Inside each measuring strut stands a magnetostrictive rod sensor, 0.95 kg, whose Ø10 rod reaches 1.8 m up the tube. It needs something to stand in.

The tube is aluminium with a 59 mm bore. The sensor goes in from below: a hexagon, then an M18 × 1.5 thread 25 long, then the rod. With the hexagon's upper face as datum, the tube has three 5.5 holes for M5 screws at 12.5 mm, at 60°, 180° and 300°. The sensor's rod must point along the tube, as a ring magnet travels round it, and iron near it would disturb the reading. The strut tilts and shakes with the platform it measures. 18 a year.

I use a round bulkhead across the tube. It is aluminium, which leaves the sensor's field alone and grows with the tube when it warms.

The outside is Ø58.8, an easy slide in the 59 bore, with 1 mm chamfers so that it doesn't catch on the way in. A thin disc could tip and carry the long rod's end sideways, so I make it 25 mm thick. That also uses the whole of the sensor's thread, and the hexagon pulls up against a square face.

Thickness alone doesn't keep the rod straight, though. Between the chamfers 23 mm of flank bear, and until the screws are tight the 0.2 mm of play lets them tip by 0.5°: 0.2 / 23 × 1800 = 16 mm at the rod's end. The screws take that out, as each draws the tube's wall and the flank together. So they are tightened in turn, a little at a time, with the tube upright. If the rod's end then stands more than 5 mm off the middle, they are slackened and drawn up again.

No mount can keep the rod clear of the ring magnet, though, whose 13.5 bore leaves only 1.75 mm round it. At mid height the strut leans by 22°. The rod must be a tube, as 1.8 m of solid Ø10 steel would weigh 1.1 kg, more than the whole sensor. With a wall of, say, 1 mm it weighs 2.2 N a metre and has a bending stiffness of 58 N m², so held at its foot alone it would sag by 2.2 × sin 22° × 1.8⁴ / (8 × 58) = 0.019 m, or 19 mm, at its end. The magnet's holder must carry it. That is an acetal piston, and with a bore of 13.5 like the magnet's it would let the rod rub on both. So I ask the piston's designer for a bore of 12 mm: it leaves 1 mm round the rod, which then rubs on the plastic and not on the magnet. The model below shows the mount alone.

The piece is turned and tapped M18 × 1.5 through the middle. Three radial M5 threads at half height take screws through the tube's wall. They are 9 mm deep, which leaves solid metal between them and the central thread.

The model, in build123d:

```python
"""Scale mount."""

from dataclasses import dataclass
from build123d import *

EDGE = 0.5  # usual chamfer; this piece's outside takes 1 mm instead
REAM = 0.3  # left for the reamer
PITCH = {3: 0.5, 4: 0.7, 5: 0.8, 6: 1, 8: 1.25, 10: 1.5, 12: 1.75, 16: 2}
FINE = 1.5  # pitch of the sensor's thread


@dataclass(frozen=True)
class Holes:
    """Like holes in one face. kind: "drilled", "reamed", "bored" or "tapped"."""

    at: list
    d: float
    depth: float
    kind: str = "drilled"
    through: bool = False
    pitch: float = 0
    counterbore: tuple = ()
    countersink: float = 0

    @property
    def lead(self):
        return self.pitch or PITCH[self.d]

    @property
    def pilot(self):
        """Diameter and depth of the drill that goes first."""
        if self.kind == "tapped":
            return round(self.d - self.lead + 0.01, 1), self.depth + (0 if self.through else 2 * self.lead)
        if self.kind == "reamed":
            return round(self.d - REAM, 1), self.depth + (0 if self.through else 1)
        return self.d, self.depth


def stepped(z, *steps, bore=False, edge=EDGE):
    """A turned contour as (radius, z), rising from z through steps of (diameter, top), its outside corners chamfered."""
    into, points = edge if bore else -edge, []
    for k, (d, top) in enumerate(steps):
        low, high = (not 0 <= j < len(steps) or (steps[j][0] > d) == bore for j in (k - 1, k + 1))
        points += [(d / 2 + into, z), (d / 2, z + edge)] if low else [(d / 2, z)]
        points += [(d / 2, top - edge), (d / 2 + into, top)] if high else [(d / 2, top)]
        z = top
    return points


MIDDLE = [(0, 0)]
STRUT_BORE = 59
SCALE_THREAD = (18, 25)
MOUNT_L = SCALE_THREAD[1]
SCALE_MOUNT = stepped(0, (STRUT_BORE - 0.2, MOUNT_L), edge=1)
SCALE_SEAT = Holes(MIDDLE, SCALE_THREAD[0], MOUNT_L, "tapped", True, FINE)
STRUT_SCREWS = (60, 180, 300)
MOUNT_PORTS = [(a, MOUNT_L / 2, Holes(MIDDLE, 5, 9, "tapped")) for a in STRUT_SCREWS]


def radial(angle, z, d):
    """A frame on a cylinder of diameter d, its z pointing outward."""
    return Rot(0, 0, angle) * Pos(d / 2, 0, z) * Rot(0, 90, 0)


def under(z):
    """A frame on an underside, its z pointing down."""
    return Pos(0, 0, z) * Rot(180, 0, 0)


DOWN = (Align.CENTER, Align.CENTER, Align.MAX)


def half_section(outside, inside=()):
    """What lies between two turned contours; the inner one may be blind, or missing."""
    (_, bottom), (_, top) = outside[0], outside[-1]
    core = list(inside[::-1]) or [(0, top), (0, bottom)]
    if inside and inside[0][1] > bottom:
        core = core[:-2] + [(core[-2][0], core[-1][1]), (0, core[-1][1]), (0, bottom)]
    with BuildSketch(Plane.XZ) as face:
        Polygon(*outside, *core, align=None)
    return face.sketch


def drill(face, *groups, from_below=False):
    """Cuts holes against the z of a frame, or along it."""
    for holes in groups:
        with Locations(*(face * Pos(x, y) * (under(0) if from_below else Pos()) for x, y in holes.at)):
            Cylinder(holes.d / 2, holes.depth, align=DOWN, mode=Mode.SUBTRACT)
            for d, depth in filter(None, (holes.pilot if holes.pilot[1] > holes.depth else (), holes.counterbore)):
                Cylinder(d / 2, depth, align=DOWN, mode=Mode.SUBTRACT)
            mouth = holes.countersink or (holes.d + 2 * EDGE if holes.kind in ("reamed", "bored") else 0)
            if mouth:
                Cone(holes.d / 2 - 0.1, mouth / 2, (mouth - holes.d) / 2 + 0.1, align=DOWN, mode=Mode.SUBTRACT)


def drill_round(d, ports):
    for angle, z, holes in ports:
        drill(radial(angle, z, d), holes)


with BuildPart() as mount:
    revolve(half_section(SCALE_MOUNT), Axis.Z)
    drill(Pos(), SCALE_SEAT, from_below=True)
    drill_round(STRUT_BORE, MOUNT_PORTS)

result = mount.part
```
